A seal is needed between the bottom outlet of a 10 L spray tank and its screw cap.

The outlet neck points down. Its bore is 24 mm, and its flat end face reaches out to 34 mm diameter. The cap has an M36 × 2 thread with a crest bore of about 33.8 mm. Next to the cap's flat floor this thread opens into a relief of 36.6 mm diameter, 3 mm high.

The cap comes off for rinsing, and the seal must not drop into the grass when it does. The joint sees only the liquid's own head, about 0.02 bar, but it is wet with farm chemicals all season. It is tightened by hand. We need 400 a year.

At 0.02 bar a flat ring is enough, and it needs no groove in either part. It is cut from 3 mm EPDM sheet by laser, since 400 a year doesn't call for a cutting die.

The bore is 24 mm, the same as the neck's, so the ring neither narrows the outlet nor leaves a pocket for residue. The outside is 35 mm. That is larger than the 33.8 mm thread crests, so the ring is pressed in past them and then stays in the 36.6 mm relief when the cap comes off.

It covers the neck's whole end face, a band 5 mm wide. The 3 mm thickness is meant to be squeezed to about 2.4 mm, which takes up an uneven face under hand tightening.

The model, in CadQuery:

```python
"""Outlet seal."""

import cadquery as cq

OUTLET_D = 36
OUTLET_BORE = 24
OUTLET_SEAL_T = 3

d = OUTLET_D - 1
bore = OUTLET_BORE
length = OUTLET_SEAL_T

ring = cq.Workplane("XY").circle(d / 2).circle(bore / 2).extrude(length)

result = ring
```
